Four toothed carriers, each with 52 teeth of module 1.5 and its centre 81 mm from the axis, roll inside this standing ring of a double-sided lapping machine. Measured in mm from the lapping face, carriers and work reach up to z = 12, the plate under them may wear by 3, and the work sweeps out to radius 114.4; the ring lies in a support with a recess of 271 diameter, a floor at z = -6 and six M4 threads on a 256 circle, the first at 45°. To unload, the support sinks by 14 and carriers only 0.2 thick are slid out over the ring by hand; 120 rings a year work in alumina or diamond slurry of pH 6 to 11, and a jam can load one with 286 N m.

A carrier's pitch radius is 39 mm, so the ring's is 81 + 39 = 120 mm, which makes 160 teeth. Their tips are at radius 118.5 mm, outside the sweep of the work.

The ring is 16.5 mm high, from the support's floor to z = 10.5. The thickest carriers mesh over 10.5 mm, and the 6 mm below the lapping face keep the carriers in mesh as the plate wears. After the 14 mm drop its top lies 3.5 mm under the face of a new plate and 0.5 mm under one worn by 3 mm, so a thin carrier meets no step. For the same reason the screws are countersunk. A ring as high as the thickest work, up to z = 12, would stand 1 mm above the worn face after the drop, and a 0.2 mm carrier would catch on it.

The screws are M4 x 25 and reach 8.5 mm into the support. Its designer is asked to deepen the six threads from 8.5 to 10 mm, so that the screws clamp the ring before they run out of thread; the support's 14 mm floor has room for that.

Abrasive slurry asks for hard teeth that do not rust, hence 420 stainless, hardened. Hardening distorts a thin ring, so it is turned and drilled first, and the teeth are wire-cut afterwards. Faces and outside are then ground true to them.

Behind the tooth roots 13.6 mm of rim remain, which is room for the 9 mm countersinks. In a jam a single carrier may seize and take the whole load; it then pushes with 286 N m / 120 mm = 2383 N.

The part in CadQuery (millimetres):

```python
"""Ring gear, with its underside at z = 0 and the lapping face at z = 6. RING_Z and RING_TOP are heights in the machine."""

import cadquery as cq
from math import acos, cos, degrees, pi, radians, sin, tan

LOOSE = 0.1  # off the diameter, for play in the support's recess
M4_CLEAR = 4.5
M4_SINK = 9  # for ISO 10642
BACKLASH = 0.1
HEAD_MODULE = 1.5
RING_TEETH = 160
RING_D, RING_Z, RING_TOP = 271, 448, 464.5  # lowered by 14, the top clears a plate worn by 3
RING_CIRCLE = (256, 6, 45)
EDGE = 0.5


def polar(radius, angle):
    return radius * cos(radians(angle)), radius * sin(radians(angle))


def toothed(module, teeth):
    """Involute outline, 20 degrees: the opening of a ring gear, with a gap on +x."""
    pitch, pressure, step = module * teeth / 2, radians(20), 360 / teeth
    base = pitch * cos(pressure)
    outer, inner = pitch + 1.25 * module, pitch - module
    thickness = pi * module / 2 + BACKLASH

    def half(r):
        roll = acos(base / r)
        return degrees(thickness / (2 * pitch) + tan(pressure) - pressure - tan(roll) + roll)

    outline = cq.Workplane("XY").moveTo(*polar(outer, -half(outer)))
    for k in range(teeth):
        gap, following = k * step, (k + 1) * step
        outline = (
            outline
            .threePointArc(polar(outer, gap), polar(outer, gap + half(outer)))
            .threePointArc(polar(pitch, gap + half(pitch)), polar(inner, gap + half(inner)))
            .threePointArc(polar(inner, gap + step / 2), polar(inner, following - half(inner)))
            .threePointArc(polar(pitch, following - half(pitch)), polar(outer, following - half(outer)))
        )
    return outline.close()


height = RING_TOP - RING_Z
diameter, count, first = RING_CIRCLE

ring = (
    cq.Workplane("XY")
    .circle((RING_D - LOOSE) / 2)
    .extrude(height)
    .faces("|Z")
    .edges()
    .chamfer(EDGE)
    .faces(">Z")
    .workplane(origin=(0, 0, height))
    .polarArray(diameter / 2, first, 360, count)
    .cskHole(M4_CLEAR, M4_SINK, 90)
    .cut(toothed(HEAD_MODULE, RING_TEETH).extrude(height))
)

result = ring
```
